On the far side of a 14 mm fin, this arm ties together the two pivot bolts of a shear's swinging jaw and slides on the fin's face, so that the jaw can't twist. The bolts are 108 mm apart and have M12 threads that run from 1.5 to 20.5 mm past that face; they are screwed in until the jaw runs without play, then locked outside by 6 mm nuts. When the jaw shuts, the arm must land on a flat of the frame, which lies about 25 to 50 mm behind the front bolt in a plane 15 mm below its axis, at 18° to the line of the bolts, and takes about 6 kN from a hard pull; a lever with a 26 mm collar, 25 mm from the front bolt, swings above between 7° and 91° from that line. The yearly need is 2,000.

The bolts need threads that hold a fine setting, so I tap the arm itself M12 right through. Its 13 mm thickness gives 11.5 mm of engaged thread and leaves the bolt ends long enough for the lock nuts.

Ductile iron, sand cast on its inner face, is cheap for a flat link and tough enough for the blow at the stop. Only the inner face is milled, because it slides on the fin. The edges have 1.2° of draft.

Round each bolt is a boss of 15 mm radius, which puts the front one's underside exactly in the plane of the frame's flat. From there the lower edge runs straight back and lands on that flat, then turns down through a 20 mm hollow to the rear boss, clear of the flat's rear end. The upper edge arches over, with a hollow behind the front boss for the raised lever's collar.

CAD program (OpenSCAD, mm):

```openscad
/* Guide arm, drawn with the jaw open: the origin is on the rear bolt's axis in the middle of the fin, x runs forward, y up the fin, and the arm lies at negative z. */

$fn = 96;

DRAFT = 1.2;
STOCK = 2;
FIN_T = 14;
PLAY = 0.03;
ARM_T = 13;
FRONT_R = 15;
CHEEK = FIN_T / 2 + PLAY;  // from the fin's middle to the arm's inner face, which slides on the fin
MODULE = 4;
PINION_Z = 14;
SECTOR_Z = 40;
SPAN = MODULE * (PINION_Z + SECTOR_Z) / 2;
OPEN = 21;
STROKE = 25;
STOP_SLOPE = 22;  // degrees by which the frame's flat falls toward the front
ARCH_R = 20;  // radius of the hollow that clears the flat's rear end
THREAD_D = 12;
FILLET_R = 1.5;
FILLET_STEPS = 8;

function spoke(radius, angle) = radius * [cos(angle), sin(angle)];

FRONT = spoke(SPAN, OPEN);
BOLTS = [[0, 0], FRONT];
FRONT_BOSS = [FRONT.x, FRONT.y, FRONT_R];
ARCH_TILT = STROKE - STOP_SLOPE;  // the flat's slope as seen from the open arm
ARCH = FRONT + spoke(-58, ARCH_TILT) + spoke(-FRONT_R - ARCH_R, ARCH_TILT + 90);
ARM_OUTLINE = [
    [0, 0, FRONT_R],
    [ARCH.x, ARCH.y, -ARCH_R],
    FRONT_BOSS,
    [72, 78, -30],
    [34.5, 56, 11],
    [67, -7, 80]
];  // x, y and radius of each round, anticlockwise from the rear boss; a negative radius is a hollow

// Direction of the tangent from round a to round b.
function way(a, b) =
    atan2(b.y - a.y, b.x - a.x) + asin((a.z - b.z) / norm([b.x - a.x, b.y - a.y]));

// Angle swept around a round: anticlockwise on a boss, clockwise in a hollow.
function sweep(from, to, radius) =
    let (turn = ((to - from) % 360 + 360) % 360)
    radius > 0 ? turn : turn - 360;

// The points around a row of rounds that are joined by tangents, moved inward by inset.
function belt(rounds, inset = 0) =
    let (n = len(rounds))
    [
        for (i = [0 : n - 1])
            let (
                r = rounds[i].z,
                start = way(rounds[(i + n - 1) % n], rounds[i]),
                turn = sweep(start, way(rounds[i], rounds[(i + 1) % n]), r),
                steps = ceil(abs(turn) / 360 * (abs(r) > 20 ? 2 * $fn : $fn))
            )
            for (k = [0 : steps])
                [rounds[i].x, rounds[i].y] + spoke(r - inset, start - 90 + turn * k / steps)
    ];

// With stock on its inner face.
module arm_casting() {
    height = ARM_T + STOCK;
    fillet_depth = height - FILLET_R;
    fillet_inset = fillet_depth * tan(DRAFT) + FILLET_R / cos(DRAFT);

    // depth and inset of each section, down the drafted wall and around the fillet
    wall = [
        [0, 0],
        for (i = [0 : FILLET_STEPS])
            let (a = DRAFT + (90 - DRAFT) * i / FILLET_STEPS)
            [fillet_depth + FILLET_R * sin(a), fillet_inset - FILLET_R * cos(a)]
    ];
    n = len(belt(ARM_OUTLINE));
    last = len(wall) - 1;

    translate([0, 0, STOCK - CHEEK])
        polyhedron(
            points = [
                for (w = wall)
                    for (p = belt(ARM_OUTLINE, w[1]))
                        [p.x, p.y, -w[0]]
            ],
            faces = [
                [for (i = [n - 1 : -1 : 0]) i],
                for (k = [0 : last - 1])
                    for (i = [0 : n - 1])
                        let (
                            j = (i + 1) % n,
                            upper = k * n,
                            lower = upper + n
                        )
                        each [
                            [upper + i, upper + j, lower + j],
                            [upper + i, lower + j, lower + i]
                        ],
                [for (i = [0 : n - 1]) last * n + i]
            ],
            convexity = 4
        );
}

module stock() {
    translate([-200, -200, -CHEEK])
        cube([400, 400, 2 * STOCK]);
}

module threads() {
    for (bolt = BOLTS)
        translate([bolt.x, bolt.y, -2 * (CHEEK + ARM_T)])
            cylinder(d = THREAD_D, h = 2 * (CHEEK + ARM_T));
}

difference() {
    arm_casting();
    stock();
    threads();
}
```
